- Carries a bronze worm-wheel rim on a gearbox output shaft and passes 865 N m to it, in both directions.
- Datum: the rim's mid-plane.
- Rim: 170 mm bore, 56 mm wide. The +28 mm face has six M10 threads and two 10 mm pin holes, all on a 194 mm circle. The threads are evenly spaced. The pins lie opposite each other, each midway between two threads, and stand 15 mm out of the rim.
- The screws have lock washers 18.1 mm across.
- From 20 °C to 100 °C the bronze outgrows steel by about 0.08 mm at the bore.
- Shaft: 80.04 mm seat, with a collar face at −45 mm and a spacer face at +55 mm. Its key is 22 mm wide and 80 mm long with round ends, and stands 5 mm proud.
- The worm's thread tips pass 112.9 mm from the shaft axis.
- Runs in oil splash at 74 rpm.
- 50 a year, two per reducer.

Only the teeth need bronze, so the hub is C45: cheaper, and strong enough for the key. It is turned from a sawn blank, with rim seat and bore in one chucking so that the teeth run true.

The rim seat is 170.09 mm, a 0.09 mm shrink fit. Warm bronze gives up nearly all of that grip, so a 12 mm flange carries two pins that take the torque alone: 865 / (2 × 0.097) = 4.5 kN each. Six screws hold the rim against the flange.

The flange is 215 mm across. That supports the full lock washers, which reach 106 mm radius, and stays 5 mm inside the worm's tips.

The 80 mm bore is a 0.04 mm press fit, and the hub fills the 100 mm between collar and spacer. At the key, 865 / 0.0425 = 20.4 kN bears on 5 × 58 mm, or 70 MPa. The 125 mm body leaves 17 mm over the keyway, which is broached right through.

The model, in build123d:

```python
"""Wheel hub."""

from build123d import *

RIM_BORE = 170
RIM_W = 56
RIM_CIRCLE = 194
HUB_BORE, HUB_D, HUB_L, HUB_FLANGE_D, HUB_FLANGE_T = 80, 125, 100, 215, 12
COLLAR_L = 10
HUB_END = (HUB_L + COLLAR_L) / 2
HUB_STOP = HUB_END - HUB_L
PIN_D = 10
RIM_PINS = [(-RIM_CIRCLE / 2, 0), (RIM_CIRCLE / 2, 0)]  # carry the torque when the warm bronze has lost its shrink
SHRINK = 0.09
KEY_W = 22
KEY_IN_HUB = 5.4
SCREWS = 6
SCREW_CLEAR = 11
ON_FLOOR = (Align.CENTER, Align.CENTER, Align.MIN)
CUT = Mode.SUBTRACT


def disc(d, z0, z1, mode=Mode.ADD):
    with Locations((0, 0, min(z0, z1))):
        Cylinder(d / 2, abs(z1 - z0), align=ON_FLOOR, mode=mode)


def rims(part, *places):
    """The circular edges at these (diameter, z) places."""
    return [e for e in part.edges().filter_by(GeomType.CIRCLE) for d, z in places
            if abs(e.radius - d / 2) < 0.01 and (e.arc_center - Vector(0, 0, z)).length < 0.01]


def screw_circle(d):
    return PolarLocations(d / 2, SCREWS, start_angle=90)


seat_d, back = RIM_BORE + SHRINK, RIM_W / 2 + HUB_FLANGE_T
with BuildPart() as hub:
    disc(HUB_D, HUB_STOP, HUB_END)
    Cylinder(seat_d / 2, RIM_W)
    disc(HUB_FLANGE_D, RIM_W / 2, back)
    Hole(HUB_BORE / 2)
    fillet(rims(hub, (HUB_D, -RIM_W / 2), (HUB_D, back)), 3)
    ends = [(d, z) for d in (HUB_D, HUB_BORE) for z in (HUB_STOP, HUB_END)]
    chamfer(rims(hub, (seat_d, -RIM_W / 2), (HUB_FLANGE_D, back), *ends), 1)
    with screw_circle(RIM_CIRCLE):
        Hole(SCREW_CLEAR / 2)
    with Locations(RIM_PINS):
        Hole(PIN_D / 2)
    Box(HUB_BORE / 2 + KEY_IN_HUB, KEY_W, 2 * HUB_END, align=(Align.MIN, Align.CENTER, Align.CENTER), mode=CUT)

result = hub.part
```
